Two pairs of crossed legs lift a pipe like scissors, and they need a common pivot. The legs are 9.5 mm plates with 16 mm reamed holes. Measured from the middle of the support, one pair lies from 58 to 67.5 mm out on each side and the other from 68 to 77.5 mm. The worst load is 200 kg of large pipe with the legs low, which pulls the pairs apart at the pivot with 3.3 kN. The legs swing through 45 degrees, by hand and seldom. It must go in from one side after the legs are in place and come out again for service, with 240 wanted a year.

Each side of the support takes half of 3.3 kN, and the two legs there are only 0.5 mm apart, so the shear is simple: 1,650 N on 198 mm² is 8 MPa. Bending counts for more: the middles of the two plates are 10 mm apart, and 1,650 N times 10 mm on a section modulus of 393 mm³ is 42 MPa. Stock bright bar yields above 300 MPa, so it is strong enough without hardening.

I take 15.9 mm C45 bar as it comes. It slides through all four 16 mm holes with 0.1 mm of play, so the only lathe work is facing, chamfering and two grooves. A head on one end would mean turning down thicker bar; a circlip at each end holds just as well and lets the pin leave either way.

The grooves are 15.2 mm in diameter and 1.1 mm wide, for a standard 16 mm circlip, and start 78 mm from the middle, 0.5 mm outside the outer legs, so the legs stay free to turn. About 2.4 mm of pin remains outside each groove to back the circlip. That makes it 163 mm long. It is blackened.

CAD program (build123d, mm):

```python
"""Pivot pin."""

from build123d import *

STANDING = (Align.CENTER, Align.CENTER, Align.MIN)
PLATE_10 = 9.53
BAR_16 = 15.875
POINT = 0.3  # length of a 118 degree drill point, in diameters
LEG_OUT = 68


def drill(holes):
    """Cuts a list of holes into the part that is being built."""
    for hole in holes:
        d = hole.get("ream") or hole["d"]
        mouths = [Plane(point, z_dir=hole["along"]) for point in hole["points"]]
        with Locations(*mouths):
            Cylinder(d / 2, hole["depth"], align=STANDING, mode=Mode.SUBTRACT)
            if hole.get("tap"):
                Cylinder(hole["tap"] / 2, hole["tap_depth"], align=STANDING, mode=Mode.SUBTRACT)
            if hole.get("sink"):
                Cone(hole["sink"] / 2, d / 2, (hole["sink"] - d) / 2, align=STANDING, mode=Mode.SUBTRACT)
        with Locations(*[mouth.offset(hole["depth"]) for mouth in mouths]):
            Cone(d / 2, 0, POINT * d, align=STANDING, mode=Mode.SUBTRACT)


PIVOT_CLIP = (15.2, 1.1)  # groove for a circlip DIN 471 16 x 1
PIVOT_GROOVE = LEG_OUT + PLATE_10 + 0.5


def both_ends(half):
    """A profile that is the same to each side of z = 0, from its upper half."""
    return [(d, -z) for d, z in half[::-1]] + half


PIVOT_PIN_OUTSIDE = both_ends([(BAR_16, PIVOT_GROOVE), (PIVOT_CLIP[0], PIVOT_GROOVE), (PIVOT_CLIP[0], PIVOT_GROOVE + PIVOT_CLIP[1]), (BAR_16, PIVOT_GROOVE + PIVOT_CLIP[1]),
                               (BAR_16, PIVOT_GROOVE + 3), (BAR_16 - 1, PIVOT_GROOVE + 3.5)])
outside = PIVOT_PIN_OUTSIDE
inside = ()
holes = ()

bore = list(inside) or [(0, outside[0][1]), (0, outside[-1][1])]
with BuildPart() as piece:
    with BuildSketch(Plane.XZ):
        Polygon(*[(d / 2, z) for d, z in [*outside, *bore[::-1]]], align=None)
    revolve(axis=Axis.Z)
    drill(holes)

result = piece.part
```
